Stations on this servo motor's shaft count backward from the flange face: a standard 42 k6 end from −110 to 0 with M16 centre thread and a 12 × 8 × 80 key centred at −62; two 55 mm bore bearings from 16 to 58, the front one carrying the pair's radial load, held by a 2 mm spacer and a 55 × 2 circlip; a 62 mm bore rotor core from 78 to 298 between 10 mm balancing rings of equal bore; and a 45 mm bore bearing from 338 to 357. An encoder's 1:10 cone, 9.25 mm across, is drawn 12 mm into the end at 368 by an M5 screw, through a 32 mm hole in the end shield. The belt pulls 4 kN at −73.5, torque peaks at 230 N·m, the rotor's air gap is 0.5 mm, and 2,000 are needed yearly.

One collar, 68 mm across from station 58 to 68, stops both the front bearings and the core. Apart from the circlip groove, the diameters only fall from it toward each end, so every part slides on from its own side. The shaft is C45, turned from both ends, with the keyway milled and the seats ground.

The core seat is 62.08 mm, a shrink fit that carries the torque without a key. Bearing seats are 55.02 and 45.02 mm. A 54 mm waist lets core and rings pass to their seat, and the 30 mm tail clears the shield's hole.

The weakest section is the 42 mm end at station 0: 4,000 × 73.5/7,270 = 40 MPa in bending, with 16 MPa of shear at peak torque. At the 52 mm circlip groove, bending is 25 MPa. Between the bearings the pull bows the shaft by about 0.02 mm, little beside the 0.5 mm gap.

CAD program (CadQuery, mm):

```python
"""Shaft. Its z is the station."""

import math
import cadquery as cq

PITCH = {3: 0.5, 4: 0.7, 5: 0.8, 6: 1, 8: 1.25, 12: 1.75, 16: 2}
TAP_DRILL = {3: 2.5, 4: 3.3, 5: 4.2, 6: 5, 8: 6.8, 12: 10.2, 16: 14}
S_SHAFT_END = -110  # IEC 60072 shaft end 42 k6 x 110
S_ROLLER = 16
S_STACK = 78
FRONT_BEARING = (55, 100, 21)  # NU211 and 6211
REAR_BEARING = (45, 85, 19)  # 6209
S_BALL = S_ROLLER + FRONT_BEARING[2]
S_SHOULDER = S_BALL + FRONT_BEARING[2]
S_REAR_BEARING = 338
SPACER_T = 2
CLIP_GROOVE = 52
CLIP_SLOT = 2.15
STACK = 220
ROTOR_BORE = 62
BALANCE_T = 10
END_D, END_THREAD, END_THREAD_L = 42, 16, 36  # centre hole DIN 332 DS M16
KEY = (12, 8, 80)
S_KEY = -62
KEYWAY_DEPTH = 5
SHOULDER_D, CORE_SEAT_D, WAIST_D, TAIL_D = 68, ROTOR_BORE + 0.08, 54, 30
S_TAIL_END = 368
CONE_D, CONE_L, CONE_TAPER, CONE_THREAD_L = 9.25, 12, 0.1, 28  # encoder seat


def round_piece(points):
    """A round piece about z, from its half section (radius, z)."""
    return cq.Workplane("XZ").polyline(points).close().revolve(360, (0, 0, 0), (0, 1, 0))


def draft(height, angle=1):
    return height * math.tan(math.radians(angle))


def drilled_depth(d, depth):
    return depth + 3 * PITCH[d]


def tapped(d, depth):
    """A blind tapped hole down from z = 0, with its core hole and the drill's point."""
    core, end = TAP_DRILL[d] / 2, drilled_depth(d, depth)
    return round_piece([(0, 0), (d / 2, 0), (d / 2, -depth), (core, -depth), (core, -end), (0, -end - draft(core, 20))])


S_COLLAR, S_SEAT_END = S_STACK - BALANCE_T, S_STACK + STACK + BALANCE_T + 2
S_JOURNAL_END = S_REAR_BEARING + REAR_BEARING[2] + 1
S_CLIP = S_ROLLER - SPACER_T
FRONT_JOURNAL, REAR_JOURNAL = FRONT_BEARING[0] + 0.02, REAR_BEARING[0] + 0.02  # m5


def step_up(d, z, way, size=1):
    """A chamfered start of the diameter d at z, which runs on toward way."""
    return [(d / 2 - size, z), (d / 2, z + way * size)]


SHAFT_FRONT = [*step_up(END_D, S_SHAFT_END, 1, 1.5), (END_D / 2, 0), *step_up(FRONT_JOURNAL, 0, 1), (FRONT_JOURNAL / 2, S_SHOULDER), *step_up(SHOULDER_D, S_SHOULDER, 1, 0.5), (SHOULDER_D / 2, S_COLLAR)]
SHAFT_REAR = [*step_up(TAIL_D, S_TAIL_END, -1), (TAIL_D / 2, S_JOURNAL_END), *step_up(REAR_JOURNAL, S_JOURNAL_END, -1), (REAR_JOURNAL / 2, S_REAR_BEARING),
              *step_up(WAIST_D, S_REAR_BEARING, -1, 0.5), (WAIST_D / 2, S_SEAT_END), *step_up(CORE_SEAT_D, S_SEAT_END, -1), (CORE_SEAT_D / 2, S_COLLAR)]
END_CENTRE = [(14, S_SHAFT_END), (12.5, S_SHAFT_END + 1), (END_THREAD / 2, S_SHAFT_END + 8.8)]
CONE_SEAT = [(CONE_D / 2, S_TAIL_END), (CONE_D / 2 - (CONE_L + 1) * CONE_TAPER / 2, S_TAIL_END - CONE_L - 1)]

shaft = round_piece([(0, END_CENTRE[-1][1]), *END_CENTRE[::-1], *SHAFT_FRONT, *SHAFT_REAR[::-1], *CONE_SEAT, (0, CONE_SEAT[-1][1])])
clip_groove = round_piece([(CLIP_GROOVE / 2, S_CLIP - CLIP_SLOT), (30, S_CLIP - CLIP_SLOT), (30, S_CLIP), (CLIP_GROOVE / 2, S_CLIP)])
end_thread = tapped(END_THREAD, END_THREAD_L).rotate((0, 0, 0), (1, 0, 0), 180).translate((0, 0, S_SHAFT_END))
cone_thread = tapped(5, CONE_THREAD_L).translate((0, 0, S_TAIL_END))
key = (
    cq.Workplane("XZ", origin=(0, KEYWAY_DEPTH - END_D / 2, S_KEY))
    .slot2D(KEY[2], KEY[0], 90)
    .extrude(KEY[1])
)

result = shaft.cut(clip_groove).cut(end_thread).cut(cone_thread).cut(key)
```
